- Needed: 400 a year, one for each truck body.
- It gives two sheet covers, 4 to 5 kg each, something to screw to at the middle of the stern.
- Datum: steering axis (x forward), centre line (y), floor (z), mm.
- The covers' inner faces lie at x -195. Their M6 screws come in from behind at y 0: z 470 and 735 for the lower cover, 778 for the upper.
- Deck and shelf end at x -188.55. The deck spans z 320 to 339, the shelf z 784 to 790.35.
- A battery slides out rearwards just above the shelf, so nothing may stand higher than the shelf's top.
- Covers come off for service, so the threads see repeated use.

Between the covers and the edges of deck and shelf there is 6.45 mm. A 6.35 mm flat bar fills that gap and gives an M6 screw six turns of thread, so no nuts are needed behind the sheet.

The bar is S235, 38.1 mm wide, sawn to length and tapped at the three heights. It is welded to the edges of deck and shelf, which hold it at both ends; the covers' weight is trivial for it.

Its length is 469 mm, from the deck's underside to z 789.35. The top stops 1 mm under the shelf's surface, so the battery passes over it without catching.

The part in FreeCAD (millimetres):

```python
"""Rear rail."""

import FreeCAD as App
import Part
from FreeCAD import Vector

X = Vector(1, 0, 0)
T6 = 6.35
DECK_Z, SHELF_Z = 320, 784
SHELF_TOP = SHELF_Z + T6
BODY_PLAN = (-195, 256)
COVER_RAIL_WIDE = 38.1
REAR_RAIL_TOP = SHELF_TOP - 1
COVER_SCREW_D = 6
LOWER_COVER_SCREWS, UPPER_COVER_SCREWS = (470, 735), (778,)  # heights


def tap_through(heights, t):
    return [Part.makeCylinder(COVER_SCREW_D / 2, t, Vector(BODY_PLAN[0], 0, z), X) for z in heights]


rail = Part.makeBox(
    T6, COVER_RAIL_WIDE, REAR_RAIL_TOP - DECK_Z, Vector(BODY_PLAN[0], -COVER_RAIL_WIDE / 2, DECK_Z)
)
rail = rail.cut(tap_through(LOWER_COVER_SCREWS, T6) + tap_through(UPPER_COVER_SCREWS, T6))

result = rail
Part.show(result)
```
